Turned from above with a No. 1 cross-head screwdriver, this part sets the height of a screen door's corner by drawing up a tapped M3 × 0.5 tab. All depths are from the underside of the rail's roof, which is 1.2 mm thick with a plain 3.2 mm hole: the tab, 1.5 mm thick, travels between 14.8 and 9.5 mm and is first met at 7.8 mm, and a floor edge that can steady the lower end lies at 19 mm, 1 mm behind the hole's axis. The door's load pulls down on the tab 11.2 mm in front of the axis, with 36 N normally and 137 N at worst. It stands outdoors, and the yearly need is 300,000.

The load is off the axis, so the screw bends more than it stretches. Held only at the top, it would see 137 × 11.2 / 1.33 = 1,150 MPa in the thread core and yield. I therefore make it 22 mm long under the head, so that a 2 mm dog point reaches the floor edge and bears there.

Each end then takes 77 N, and the worst section sees about 900 MPa. That needs class 10.9: 23MnB4, cold headed, thread rolled, hardened, zinc plated and baked. The yield of 940 MPa leaves little margin.

The thread runs from 6.5 to 20 mm below the head and covers the tab's whole travel. Above it a plain 2.6 mm neck turns freely in the roof hole. The point is thinner than the thread core, so it enters the tab before the thread starts. The 5.5 mm pan head spans the hole and carries an H1 cross recess.

The model, in FreeCAD:

```python
"""Adjusting screw, upright as in the door.

Z = 0 is the underside of the head, which lies on the roof, 1.2 above the roof's underside; Z points up.
"""

import FreeCAD as App
import Part
from FreeCAD import Vector
from math import atan2, cos, radians, sin, tan

THREAD_D, PITCH, THREAD_LENGTH, SCREW_LENGTH = 3, 0.5, 13.5, 22
NECK_D, POINT_D, POINT_LENGTH, SCREW_R = 2.6, 2, 2, 0.2
HEAD_D, HEAD_H, HEAD_EDGE, HEAD_TOP_D = 5.5, 2, 0.6, 3
CROSS_SPAN, CROSS_W, CROSS_CORE = 3, 0.6, 1.4
CROSS_DEPTH, CROSS_POINT, WING_TAPER, CORE_TAPER = 1.7, 0.3, 26.5, 7


def rotated(x, y, angle):
    c, s = cos(radians(angle)), sin(radians(angle))
    return x * c - y * s, x * s + y * c


THREAD_FROM = POINT_LENGTH - SCREW_LENGTH
THREAD_TO = THREAD_FROM + THREAD_LENGTH


def cross(depth):
    """Corners of the recess at this depth."""
    wing = CROSS_SPAN / 2 - depth * tan(radians(WING_TAPER))
    core = CROSS_CORE / 2 - depth * tan(radians(CORE_TAPER))
    quarter = ((wing, -CROSS_W / 2), (wing, CROSS_W / 2), rotated(core, 0, 45))
    return [
        Vector(*rotated(x, y, turn), HEAD_H - depth)
        for turn in range(0, 360, 90)
        for x, y in quarter
    ]


def abreast(start, end, corner):
    """Point of the line from start to end in the same direction from the axis as the corner."""
    a, b = start.cross(corner).z, end.cross(corner).z
    return start + (end - start) * (a / (a - b))


outline = [
    Vector(x, 0, z)
    for x, z in (
        (HEAD_TOP_D / 2, HEAD_H),
        (0, HEAD_H),
        (0, -SCREW_LENGTH),
        (POINT_D / 2, -SCREW_LENGTH),
        (POINT_D / 2, THREAD_FROM),
        (THREAD_D / 2, THREAD_FROM + PITCH),
        (THREAD_D / 2, THREAD_TO - PITCH / 2),
        (NECK_D / 2, THREAD_TO),
        (NECK_D / 2, 0),
        (HEAD_D / 2, 0),
        (HEAD_D / 2, HEAD_EDGE),
    )
]

# The dome of the head continues its upright edge smoothly
dome_w, dome_h = (HEAD_D - HEAD_TOP_D) / 2, HEAD_H - HEAD_EDGE
dome_r = (dome_w**2 + dome_h**2) / (2 * dome_w)
half = atan2(dome_w, dome_h)
middle = Vector(HEAD_D / 2 - dome_r * (1 - cos(half)), 0, HEAD_EDGE + dome_r * sin(half))
dome = Part.Arc(outline[-1], middle, outline[0]).toShape()

profile = Part.Face(Part.Wire(Part.makePolygon(outline).Edges + [dome]))
screw = profile.revolve(Vector(0, 0, 0), Vector(0, 0, 1), 360)
screw = screw.makeFillet(
    SCREW_R,
    [
        e
        for e in screw.Edges
        if isinstance(e.Curve, Part.Circle)
        and round(e.CenterOfMass.z, 3) in (0, -SCREW_LENGTH)
    ],
)

# Each corner of one outline has a point abreast of it on the other
upper, lower = cross(0), cross(CROSS_DEPTH)
top, bottom = [], []
for i in range(0, 12, 3):
    u0, u1, u2, u3 = (upper[(i + k) % 12] for k in range(4))
    l0, l1, l2, l3 = (lower[(i + k) % 12] for k in range(4))
    top += [u0, u1, abreast(u1, u2, l1), u2, abreast(u2, u3, l3)]
    bottom += [abreast(l0, l1, u0), abreast(l0, l1, u1), l1, l2, l3]

recess = Part.makeLoft([Part.makePolygon(corners, True) for corners in (top, bottom)], True, True)

# Pointed bottom of the recess
tip = Vector(0, 0, HEAD_H - CROSS_DEPTH - CROSS_POINT)
outlines = [bottom] + [[a, b, tip] for a, b in zip(bottom, bottom[1:] + bottom[:1])]
point = Part.Solid(Part.Shell([Part.Face(Part.makePolygon(corners, True)) for corners in outlines]))

result = screw.cut(recess).cut(point).removeSplitter()
Part.show(result)
```
